A pneumatic cylinder moves a gripper's jaw through a 9.53 mm thick lug with a 29 mm hole, and this piece links the two so that the jaw's rails, not the rod, guide the motion. The rod ends in an M20 × 1.5 thread with a shoulder, on which a 37 mm washer lies against the inner side of the lug, and a nut 30 mm across flats tightens everything from the outside; the rod must be free to sit at least 1 mm off centre any way. It passes a pull of up to 4.4 kN and a push of up to 4.7 kN with every carton, and 800 are needed a year.

The nut must be tight while the lug stays loose. A spool does this: its neck is longer than the lug is thick, so nut, spool and washer clamp solid on the rod, and the lug keeps some end play. Rolled plate can be about 0.4 mm thicker than its nominal 9.53 mm, and with a neck of 9.53 + 0.3 = 9.83 mm the nut would then clamp the lug. So the neck is 9.53 + 0.4 + 0.3 = 10.23 mm long, within ±0.1 mm. With the neck at 10.23 mm, the thickest lug keeps 0.3 mm of end play. One that is 0.4 mm thin has 1.1 mm, and the rod merely moves that much further before the jaw follows.

The neck is 26 mm across in the 29 mm hole, which lets the rod sit 1.5 mm off centre. Without that, any misalignment with the rails would load the cylinder's rod seal.

A 40 mm flange, 5 mm thick, pulls the jaw shut. Its ring outside the hole has π/4 × (40² − 29²) = 596 mm², so 4.4 kN presses with about 7 MPa. The washer pushes the jaw open.

The 21 mm bore slips over the thread and leaves a 2.5 mm wall in the neck, which has to carry the nut's clamping. So I turn it from C45 tube, which yields at about 340 MPa, and the nut is tightened to 80 N m. At a torque factor of 0.2 that clamps with 80 / (0.2 × 0.02) = 20,000 N, over four times the load, and puts 20,000 / 185 = 108 MPa on the neck. The 400 N m that is usual for an M20 screw of class 8.8 would put five times as much on it and crush it.

The part in CadQuery (millimetres):

```python
"""Rod spool."""

import cadquery as cq

JAW_SHEET = 9.53
SPOOL = 26
SPOOL_FLANGE = (40, 5)
ROD_END_PLAY = 0.3  # left by the thickest lug
PLATE_OVER = 0.4  # rolled plate can be so much thicker than JAW_SHEET
WASHER_M20 = (37, 21, 3)

SPOOL_NECK = JAW_SHEET + PLATE_OVER + ROD_END_PLAY

result = (
    cq.Workplane("XY")
    .circle(SPOOL / 2)
    .extrude(SPOOL_NECK)
    .faces(">Z")
    .workplane()
    .circle(SPOOL_FLANGE[0] / 2)
    .extrude(SPOOL_FLANGE[1])
    .faces(">Z")
    .workplane()
    .hole(WASHER_M20[1])
    .faces("<Z")
    .edges()
    .chamfer(0.5)
    .faces(">Z")
    .edges(cq.selectors.RadiusNthSelector(-1))
    .chamfer(0.5)
)
```
